- Floor of the two lowest cells in a clear wall case. It must also let a fingertip reach the tab that opens the front cover.
- Positions are from the middle of the case's front edge, at its underside: x to the side, y to the rear, z up.
- The acrylic side walls stand on it, with outer faces at x = ±127.5, from y = 0 to 76. The back panel's front face is at y = 76.
- A 2 mm upright stands on it at x = 0, from y = 9.5 to the back.
- The shut cover's lower edge hangs at z = 3.8 and needs at least 0.5 mm of clearance. Its tab fills x = ±10 and y = 4.5 to 7.5, and reaches down to z = 0.3. It swings out to the front.
- Two boxed models rest on it, 1.5 N each.
- Indoor use; 2,000 a year.

Clear acrylic suits both the view and the solvent-cemented joints to the acrylic walls. The cover's edge at z = 3.8 limits the thickness: 3 mm sheet leaves a gap of 0.8 mm.

The plate is a 255 by 76 mm rectangle, so the side walls stand fully on it.

The one feature is a notch in the middle of the front edge, 25 mm wide and 9.5 mm deep. It clears the 20 mm tab by 2.5 mm on each side and leaves 2 mm open behind it for a fingernail. It ends exactly at the upright's foot; any deeper and the upright would lose support. Its inner corners have a 2 mm radius, because acrylic cracks from sharp ones.

A laser cuts the outline and notch in one pass and leaves the edges glossy. It also leaves stress in them, and solvent cement would craze them, so the cut plate is annealed at 80 °C before it is cemented.

The part in OpenSCAD (millimetres):

```openscad
// Bottom. Floor of the lowest cells, notched so that a fingertip reaches the cover's tab.

$fn = 96;

WIDTH = 255;
DEPTH = 79;
WALL = 3; // sheet of the frame and the back
FRAME_D = DEPTH - WALL;
SETBACK = 9.5;
GRIP_W = 25;
GRIP_D = SETBACK;
GRIP_R = 2;

module grip() {
    offset(r = GRIP_R)
        offset(delta = -GRIP_R)
            square([GRIP_W, 2 * GRIP_D], center = true);
}

module bottom() {
    linear_extrude(height = WALL)
        difference() {
            translate([-WIDTH / 2, 0])
                square([WIDTH, FRAME_D]);
            grip();
        }
}

bottom();
```
